- Turns about a vertical axis and carries a pitching spindle between two arms. Datum: the point where the axes cross.
- Between the arms turns a 360 mm table, whose load sweeps a radius of 322. The whole must turn within an 800 mm circle.
- Bearing sleeve each side: 126 diameter, flange 150 seated 238 out, six M5 on 138.
- Motor housing each side: 190 diameter, spigot 152, seated 280 out, four M5 on 164.
- Vertical shaft below: face at -393, spigot 100, flange 182, eight M8 on 168 and a 6 mm dowel, cable bore 60.
- Lock plunger, M16 × 1.5, 263 out on the right, pointing at the pitch axis from behind.
- Cables up to 12 mm run inside to both arms, leaving by M20, M16 and M12 glands.
- Brake inside the left boss; its 3 mm lead comes up out of the arm through an 8 mm hole.
- Hatches of 130 by 46 close the openings in the back, each on two M4, 112 apart.
- Carries 100 kg and 22 N m peak per side; an arm may twist 2 arc seconds.
- 12 a year, indoors; mass matters.

Twist sets the arms. As boxes of 60 by 190 with 7 mm walls, they turn about 1.5 arc seconds at 22 N m over 327 mm. At 120 deep they would turn 5. The 190 also matches the motor housings, so the arm runs straight into its boss.

That is the arms alone, and they stand on a crossbeam that twists too. As a closed box of 57 by 190 with 7 mm walls, it gives another 3.4 arc seconds over the 102 mm from neck to arm, and its windows add to that. At peak torque the bearing seats so turn about 5 against the vertical shaft, not 2. This turn grows with the torque: it must be measured on the first yoke and taken off the pitch readings.

The arms stand 390 apart, 15 clear of the table each side. The crossbeam's top is at -327, 5 below the load's sweep.

A closed hollow that carries cables has to be cored, so I sand cast it in A356. Four 90 by 26 windows in the back let the cores out and later give access to the cables. Ribs with open middles stiffen the arms and beam, and a thick pad backs the neck's spigot.

Both sleeve seats are finished in line in one holding, square to the neck's face, because any error there goes straight into the axes. The neck's face, spigot and dowel hole, the motor housings' seats and all threads stay bare as well. Paint covers the rest.

The part in build123d (millimetres):

```python
"""Yoke."""

import math
from functools import cache
from typing import NamedTuple
from build123d import *

AXES_HEIGHT = 670  # where the three axes meet
PITCH_OF = {3: 0.5, 4: 0.7, 5: 0.8, 6: 1, 8: 1.25, 10: 1.5, 12: 1.5, 16: 1.5, 20: 1.5}  # from M12, the fine threads of glands and plungers
DOWEL_D = 6
ARM_IN, ARM_OUT, YOKE_DEPTH = 195, 255, 190
BEAM_TOP, BEAM_BOTTOM = -327, -384
CORNER_OUT, CORNER_IN, CORNER_R, YOKE_EDGE_R = 65, 46, 14, 3
BOSS_END = 280
NECK_D, NECK_FACE = 186, -393
YOKE_WALL, CORE_R, CORE_TOP, BOSS_RING_D = 7, 5, -55, 180
PAD_D, PAD_T, NECK_PILOT, NECK_PCD, NECK_SCREWS = 150, 22, 100, 168, 8  # the screws stand outside the bearings
RIB_T, RIB_H, RIB_R, ARM_RIB_Z, BEAM_RIB_X = 7, 8, 2, -268, 178
WINDOW, WINDOW_ARM_Z, WINDOW_BEAM_X = (90, 26), -195, 100
HATCH_SCREWS = 112
BOSS_BORE = 152
GLAND_Z = -119
GLANDS = {"Cable gland": (16, 19, 21, 10), "Harness gland": (20, 22, 21, 12), "Sensor gland": (12, 15, 18, 3)}  # thread, across flats, height, cable
SENSOR_GLAND_Z = -105  # in the back of the right arm
STOW_X, STOW_FACE, STOW_PAD = 263, 97, 28
STOW_D = 16


class Motor(NamedTuple):
    """A frameless torque motor with the hub, nut, encoder ring, slip ring and end plate of its size."""
    od: float
    gap_d: float
    bore: float
    ends: float  # height of the end windings
    slots: int
    poles: int
    seat: float  # hub on shaft
    shaft_bore: float
    thread: tuple  # lock nut: diameter, pitch
    nut: tuple  # outside, width, room for its socket
    ring: float  # encoder ring, outside
    slip: tuple  # slip ring: body, length, flange, screw circle
    plate: tuple  # end plate: outside, screw circle, screws, their size
    plug: tuple  # on the slip ring's far end: diameter, length
    joiner: tuple  # harness connector on the end plate: width, y


class Drive(NamedTuple):
    """One joint's stack; z runs from the first bearing's face, away from the load."""
    motor: Motor
    bearing: tuple  # bore, outside, width, ball, balls
    spacer: float
    abut: tuple  # shoulders of the inner and the outer ring
    stack_z: float

    bearings_end = property(lambda d: 2 * d.bearing[2] + d.spacer)
    plate_z = property(lambda d: d.stack_z + STACK + d.motor.ends + WINDING_GAP)
    deck_z = property(lambda d: d.plate_z + PLATE_T)
    ring_z = property(lambda d: d.deck_z + 2)
    end_z = property(lambda d: d.ring_z + 2)
    nut_z = property(lambda d: d.ring_z - 22)
    seat_end = property(lambda d: d.nut_z - 6)
    thread_end = property(lambda d: d.nut_z + d.motor.nut[1] + 2)
    key_z = property(lambda d: (d.bearings_end + d.seat_end) / 2)


STACK = 30
WINDING_GAP = 1.5
PLATE_T = 5
LARGE = Motor(230, 184, 160, 9.5, 48, 44, 90, 60, (80, 2), (105, 15, 122), 150, (45, 100, 76, 68), (262, 246, 8, 6), (34, 45), (64, -70))
SMALL = Motor(150, 116, 98, 7.5, 36, 42, 48, 26, (45, 1.5), (65, 10, 77), 100, (25, 90, 42, 35), (174, 164, 4, 5), (22, 58), (44, -43))
PITCH = Drive(SMALL, (50, 80, 16, 9, 18), 10, (59, 72), 78)  # 7010 pair
AZIMUTH_ZERO = 247
PITCH_ZERO = 203
SPIGOT = 4
PITCH_SLEEVE_D = 126
SLEEVE_FLANGE_T = 8
SLEEVE_PCD = 138
SLEEVE_SCREWS = 6
CLAMP_NOSE = 1
HOUSING_TURN = 30
BRAKE_WAY = (-73, 50)
BRAKE_WAY_D = 8
BRAKE_WAY_L = 32
ON_AZIMUTH = Plane((0, 0, AZIMUTH_ZERO), x_dir=(0, -1, 0), z_dir=(0, 0, -1)).location
ON_RIGHT = Plane((PITCH_ZERO, 0, 0), x_dir=(0, 1, 0), z_dir=(1, 0, 0)).location
ON_SIDES = (ON_RIGHT, Rot(0, 0, 180) * ON_RIGHT)
ON_STOW = Plane((STOW_X, STOW_FACE, 0), x_dir=(1, 0, 0), z_dir=(0, 1, 0)).location
ON_GLANDS = dict(zip(GLANDS, [*[side * Pos(0, GLAND_Z, ARM_OUT - PITCH_ZERO) for side in ON_SIDES],
                              Plane(((ARM_IN + ARM_OUT) / 2, YOKE_DEPTH / 2, SENSOR_GLAND_Z), x_dir=(1, 0, 0), z_dir=(0, 1, 0)).location]))
ON_WINDOWS = [Plane((x, YOKE_DEPTH / 2, z), x_dir=along, z_dir=(0, 1, 0)).location for s in (1, -1) for x, z, along in (
    (s * (ARM_IN + ARM_OUT) / 2, WINDOW_ARM_Z, (0, 0, 1)), (s * WINDOW_BEAM_X, (BEAM_TOP + BEAM_BOTTOM) / 2, (1, 0, 0)))]
UP = (Align.CENTER, Align.CENTER, Align.MIN)
DOWN = (Align.CENTER, Align.CENTER, Align.MAX)


def section(corners):
    """Half section of a round piece from its (diameter, z) corners; a third size chamfers that corner, or rounds it if negative."""
    with BuildSketch() as half:
        Polygon(*[(c[0] / 2, c[1]) for c in corners], align=None)
        for d, z, size in (c for c in corners if len(c) == 3):
            corner = half.vertices().sort_by_distance((d / 2, z, 0))[0]
            chamfer(corner, size) if size > 0 else fillet(corner, -size)
    return Plane.XZ * half.sketch


def circle(pcd, n, z, start=0, down=False):
    """n places on a circle; each one's z points out of the face."""
    return [Rot(0, 0, start + 360 * k / n) * Pos(pcd / 2, 0, z) * Rot(180 * down, 0, 0) for k in range(n)]


def within(frames, places):
    return [frame * place for frame in frames for place in places]


class Holes(NamedTuple):
    """kind: drill, tap, ream, sink (a flat counterbore) or cone (a countersink)."""
    name: str
    kind: str
    places: list
    d: float
    depth: float
    through: bool = False

    core = property(lambda h: round(h.d - PITCH_OF[h.d], 1) if h.kind == "tap" else h.d)
    drilled = property(lambda h: h.depth + (3 * PITCH_OF[h.d] if h.kind == "tap" and not h.through else 0))


def drill(patterns):
    """Cuts these hole patterns from the part being built."""
    for h in patterns:
        if h.kind == "cone":
            corners = [(0, 0), (h.d, 0), (0, -h.d / 2)]
        elif h.through or h.kind == "sink":
            corners = [(0, 0), (h.d, 0), (h.d, -h.depth), (0, -h.depth)]
        else:
            below = [(h.core, -h.depth), (h.core, -h.drilled)] if h.kind == "tap" else []
            corners = [(0, 0), (h.d, 0), (h.d, -h.depth), *below, (0, -h.drilled - 0.3 * h.core)]
        with BuildPart() as cutter:
            revolve(section(corners), Axis.Z)
        with Locations(*h.places):
            add(cutter.part, mode=Mode.SUBTRACT)


def turned(corners, holes=()):
    """A piece that is all section and holes."""
    with BuildPart() as piece:
        revolve(section(corners), Axis.Z)
        drill(holes)
    return piece.part


def plate_screws(drive, z):
    _, pcd, n, _ = drive.motor.plate
    return circle(pcd, n, z, 180 / n)


def housing_screws(drive, z):
    return [Rot(0, 0, -HOUSING_TURN) * place for place in plate_screws(drive, z)]


NECK_Z = AZIMUTH_ZERO - AXES_HEIGHT - NECK_FACE
NECK_BOLTS = circle(NECK_PCD, NECK_SCREWS, NECK_Z, 180 / NECK_SCREWS)
NECK_DOWEL = circle(NECK_PCD, 1, NECK_Z)


def yoke_outline(inset, top):
    """The U from the front, drawn in by inset all round, with its arms up to top."""
    slant = inset * math.tan(math.radians(22.5))
    half = [(ARM_OUT - CORNER_OUT - slant, BEAM_BOTTOM + inset), (ARM_OUT - inset, BEAM_BOTTOM + CORNER_OUT + slant), (ARM_OUT - inset, top),
            (ARM_IN + inset, top), (ARM_IN + inset, BEAM_TOP + CORNER_IN - slant), (ARM_IN - CORNER_IN + slant, BEAM_TOP - inset)]
    with BuildSketch() as outline:
        Polygon(*half, *[(-x, z) for x, z in half[::-1]], align=None)
        fillet(outline.vertices().filter_by(lambda v: v.Y < top - 1), CORNER_R)
    return Plane.XZ * outline.sketch


def yoke_side():
    """The arms from the side: their tops are the bosses' round."""
    with BuildSketch() as side:
        Circle(YOKE_DEPTH / 2)
        Rectangle(YOKE_DEPTH, -2 * BEAM_BOTTOM, align=(Align.CENTER, Align.MAX))
    return Plane.YZ * side.sketch


@cache
def yoke_hollow():
    """The room inside arms and crossbeam, less the boss rings, the neck's pad and four ribs."""
    inside = YOKE_DEPTH - 2 * YOKE_WALL
    with BuildPart() as room:
        extrude(yoke_outline(YOKE_WALL, CORE_TOP), amount=inside / 2, both=True)
        Cylinder(BOSS_RING_D / 2, 2 * BOSS_END, rotation=(0, 90, 0), mode=Mode.SUBTRACT)
        sides = [e for face in room.faces().filter_by(Plane.XZ) for e in face.edges()]
        fillet([e for e in room.edges() if e in sides or e.center().Z > -BOSS_RING_D / 2 - 1], CORE_R)
        with Locations((0, 0, NECK_FACE)):
            Cylinder(PAD_D / 2, PAD_T, align=UP, mode=Mode.SUBTRACT)
        fillet(room.edges(Select.NEW), RIB_R)
        for s in (1, -1):
            arm = Plane.XY.offset(ARM_RIB_Z).shift_origin((s * (ARM_IN + ARM_OUT) / 2, 0, ARM_RIB_Z))
            beam = Plane((s * BEAM_RIB_X, 0, (BEAM_TOP + BEAM_BOTTOM) / 2 + RIB_H), x_dir=(0, 0, 1), z_dir=(1, 0, 0))
            for plane, width in ((arm, ARM_OUT - ARM_IN), (beam, BEAM_TOP - BEAM_BOTTOM + 2 * RIB_H)):
                with BuildSketch(plane):
                    Rectangle(width + 3 * RIB_H, YOKE_DEPTH)
                    RectangleRounded(width - 2 * (YOKE_WALL + RIB_H), inside - 4 * RIB_H, 10, mode=Mode.SUBTRACT)
                extrude(amount=RIB_T / 2, both=True, mode=Mode.SUBTRACT)
                fillet(room.edges(Select.NEW), RIB_R)
    return room.part


BOSS_Z = BOSS_END - PITCH_ZERO
SLEEVE_END = PITCH.bearings_end + CLAMP_NOSE
SLEEVE_SEAT = SLEEVE_END - SLEEVE_FLANGE_T
ON_NECK = Pos(0, 0, -AXES_HEIGHT) * ON_AZIMUTH
HATCH_BOLTS = [Pos(s * HATCH_SCREWS / 2, 0) for s in (-1, 1)]


def sleeve_screws(z, down=False):
    return circle(SLEEVE_PCD, SLEEVE_SCREWS, z, 0, down)


YOKE_HOLES = [
    Holes("sleeves", "tap", within(ON_SIDES, sleeve_screws(SLEEVE_SEAT)), 5, 13),
    Holes("pods", "tap", within(ON_SIDES, housing_screws(PITCH, BOSS_Z)), 5, 13),
    *[Holes(name, "tap", [place], GLANDS[name][0], YOKE_WALL, True) for name, place in ON_GLANDS.items()],
    Holes("brake lead", "drill", [ON_SIDES[1] * Pos(0, *BRAKE_WAY) * Rot(-45, 0, 0)], BRAKE_WAY_D, BRAKE_WAY_L, True),
    Holes("stow pin", "tap", [ON_STOW], STOW_D, STOW_FACE - BOSS_BORE / 2 + 1, True),
    Holes("azimuth shaft", "tap", within([ON_NECK], NECK_BOLTS), 8, BEAM_BOTTOM + YOKE_WALL - NECK_FACE, True),
    Holes("dowel", "ream", within([ON_NECK], NECK_DOWEL), DOWEL_D, 10),
    Holes("hatches", "tap", within(ON_WINDOWS, HATCH_BOLTS), 4, YOKE_WALL, True)]


def stow_pad(stock=0):
    return ON_STOW * turned([(0, -YOKE_WALL), (STOW_PAD + 2, -YOKE_WALL), (STOW_PAD - 2 * stock / YOKE_WALL, stock), (0, stock)])


with BuildPart() as yoke:
    extrude(yoke_outline(0, YOKE_DEPTH), amount=YOKE_DEPTH, both=True)
    extrude(yoke_side(), amount=BOSS_END, both=True, mode=Mode.INTERSECT)
    fillet([e for face in yoke.faces().filter_by(Plane.YZ) + yoke.faces().filter_by(Plane.XZ) for e in face.edges()
            if abs(e.center().Y) > YOKE_DEPTH / 2 - 0.1 and e.center().Z < -1 or e.center().Z > 1], YOKE_EDGE_R)
    with Locations(*ON_SIDES):  # bosses
        with Locations((0, 0, BOSS_Z)):
            Cylinder(YOKE_DEPTH / 2, BOSS_END - ARM_OUT + 2 * YOKE_EDGE_R, align=DOWN)
    with Locations((0, 0, NECK_FACE)):
        Cylinder(NECK_D / 2, BEAM_BOTTOM - NECK_FACE + YOKE_EDGE_R, align=UP)
    add(stow_pad())
    add(yoke_hollow(), mode=Mode.SUBTRACT)
    with BuildSketch(*ON_WINDOWS):  # core windows in the back
        SlotOverall(*WINDOW)
    extrude(amount=-YOKE_WALL - CORE_R, mode=Mode.SUBTRACT)
    with Locations(*ON_SIDES):  # seats of the bearing sleeve and the motor housing, finished in line and square to the neck's face
        add(turned([(0, -20), (PITCH_SLEEVE_D, -20), (PITCH_SLEEVE_D, SLEEVE_SEAT, 1), (BOSS_BORE, SLEEVE_SEAT), (BOSS_BORE, BOSS_Z - 1),
                    (BOSS_BORE + 2, BOSS_Z), (0, BOSS_Z)]), mode=Mode.SUBTRACT)
    with Locations((0, 0, NECK_FACE)):  # pilot of the azimuth shaft, and the cable way
        Cylinder(NECK_PILOT / 2, SPIGOT + 1, align=UP, mode=Mode.SUBTRACT)
        Cone(NECK_PILOT / 2 + 1, NECK_PILOT / 2, 1, align=UP, mode=Mode.SUBTRACT)
        Cylinder(LARGE.shaft_bore / 2, PAD_T, align=UP, mode=Mode.SUBTRACT)
    drill(YOKE_HOLES)

result = yoke.part
```
